The lower row of teeth for a talking figure's moving jaw. Datum: the jaw's hinge axis; distances forward and up, with the mouth shut.

- Sits on an 8 mm jaw plate. The plate's middle plane passes through the hinge and falls 12° toward the front.
- The plate has two 3.4 mm screw holes, 10 mm each side of the middle, 82 mm from the hinge along the slope.
- Faces an upper row whose ten teeth end 0.5 mm above the hinge's height, on a front half-circle of 25 mm outer radius, centred 64 mm forward.
- Swings down 20° and back several times a second, so it should be light; the rows never bite.
- Seen from over a metre away, in paint.
- 2 a year.

This is a small free shape wanted twice a year, so I print it in PA12. The nylon is light, takes paint, and holds tapping screws directly.

A half-ring of gum follows the upper row's arc, 25 mm outside and 14 inside. Ten teeth stand on it, each 5 by 5.2 mm with rounded corners and 5 mm high, at 18° spacing to match the row above. They end level with the hinge, which leaves the 0.5 mm gap.

The underside is cut to the jaw plate's slope, so the piece lies flat on it without a wedge. The gum is therefore about 5 mm deep at the back and 10 at the front.

Two 2.2 mm pilot holes go up from that face, 6.5 mm deep. They sit near the front, where the gum is deep enough to keep 1.5 mm above them.

CAD program (FreeCAD, mm):

```python
"""Lower teeth, with the mouth shut. The jaw's hinge is not the origin: it runs along x at JAW_AT (y, z); y points to the back, z up."""

import FreeCAD as App
import Part
from FreeCAD import Vector

PILOT = 2.2  # hole for a 2.9 tapping screw
JAW_AT = (-78, 30)
JAW_DROP = 12
JAW_T = 8
TEETH_Y = -142
TEETH_R = 25
BITE_Z = 30
CHIN_SCREW = (10, -82)
X, Z = Vector(1, 0, 0), Vector(0, 0, 1)
BOTH = (-1, 1)


def denture(gum, teeth):
    """A gum between two heights, with ten teeth between two others."""
    start, end = gum
    arch = Part.makeCylinder(TEETH_R, end - start, Vector(0, 0, start), Z, 180)
    arch = arch.cut(Part.makeCylinder(TEETH_R - 11, end - start, Vector(0, 0, start)))
    arch.rotate(Vector(0, 0, 0), Z, 180)

    start, end = teeth
    tooth = Part.makeBox(5, 5.2, end - start, Vector(TEETH_R - 3.5 - 5 / 2, -5.2 / 2, start))
    upright = [e for e in tooth.Edges if e.BoundBox.ZLength > (end - start) / 2]
    tooth = tooth.makeFillet(1.5, upright)
    row = [tooth.rotated(Vector(0, 0, 0), Z, 189 + i * 180 / 10) for i in range(10)]

    return arch.fuse(row).removeSplitter().translated(Vector(0, TEETH_Y, 0))


def jaw_place():
    return App.Placement(Vector(0, *JAW_AT), App.Rotation(X, JAW_DROP))


x, y = CHIN_SCREW
part = denture((0, BITE_Z - 5), (BITE_Z - 5, BITE_Z))
jaw = Part.makeBox(100, 100, BITE_Z + JAW_T / 2, Vector(-50, -120, -BITE_Z))
part = part.cut(jaw.transformed(jaw_place().toMatrix()))
for s in BOTH:
    hole = Part.makeCylinder(PILOT / 2, 6.5, Vector(s * x, y, JAW_T / 2))
    part = part.cut(hole.transformed(jaw_place().toMatrix()))

result = part.removeSplitter()
Part.show(result)
```
